Each cupboard door of a kitchen dresser is a frame, 459 mm high and 20 thick, round a loose wooden panel. We need its lower member. It joins two uprights that stand 202 apart and keeps the door square, which weighs about 1.2 kg and hangs from one of them. Heights are from the door's lower edge: the panel's tongue, 6 thick and in the middle of the frame's thickness, comes down to 30, and its visible bevel starts at 45. The panel rests here, must be free to widen to both sides as the air changes, and should stay centred. The front is painted and seen from close by. Two doors on each of 150 dressers.

The panel's weight should rest on the rail, so the rail's groove ends at 30, where the tongue does. I make the rail 40 high, which gives a groove 10 deep and leaves a 5 mm land before the bevel. The groove is 6.2 wide, so the tongue slides freely in it.

At each end a tenon, 6 thick, 20 long and 20 high, is glued into the upright. It lies between 10 and 30, wholly below the groove, so the groove doesn't weaken it. The full shoulders round it keep the door square.

One 1.3 mm hole from the back, at mid-length and 4 below the top edge, takes a pin into the panel's tongue. Held there, the panel widens equally to both sides. The rail is planed mahogany, with joints and groove routed.

The part in CadQuery (millimetres):

```python
"""Door bottom rail."""

import cadquery as cq

WIDTH = 650
POST = 40
SPAN = WIDTH - 2 * POST
FRAME = 20
GAP = 2
FIT = 0.2
TONGUE = 6
TENON_L = 20
GROOVE_D = 10
GROOVE = TONGUE + FIT
PIN_IN = 4
ROUTED_R = 3  # inside corners, and the reliefs at a tenon's root
DOOR_W = (SPAN - 3 * GAP) / 2
STILE_W = 40
DOOR_IN = DOOR_W - 2 * STILE_W
PIN_PILOT = 1.3

# A frame member on y = 0
rail = cq.Workplane("XY").box(DOOR_IN, STILE_W, FRAME, centered=(True, False, True))

# A tenon at each end, with reliefs at its root
root = DOOR_IN / 2
low, high = GROOVE_D, STILE_W - GROOVE_D
tenon = (
    cq.Workplane("XY")
    .moveTo(root, low)
    .threePointArc((root + ROUTED_R, low + ROUTED_R), (root + 2 * ROUTED_R, low))
    .lineTo(root + TENON_L, low)
    .lineTo(root + TENON_L, high)
    .lineTo(root + 2 * ROUTED_R, high)
    .threePointArc((root + ROUTED_R, high - ROUTED_R), (root, high))
    .close()
    .extrude(TONGUE / 2, both=True)
)
rail = rail.union(tenon).union(tenon.mirror("YZ"))

# A panel groove in the top edge
groove = cq.Workplane("XY", origin=(0, STILE_W, 0)).box(DOOR_IN, 2 * GROOVE_D, GROOVE)
rail = rail.cut(groove)

# Pilot hole for a panel pin, from the back to the front of the tongue
pilot = (
    cq.Workplane("XY", origin=(0, STILE_W - PIN_IN, TONGUE / 2))
    .circle(PIN_PILOT / 2)
    .extrude(-FRAME)
)
result = rail.cut(pilot)
```
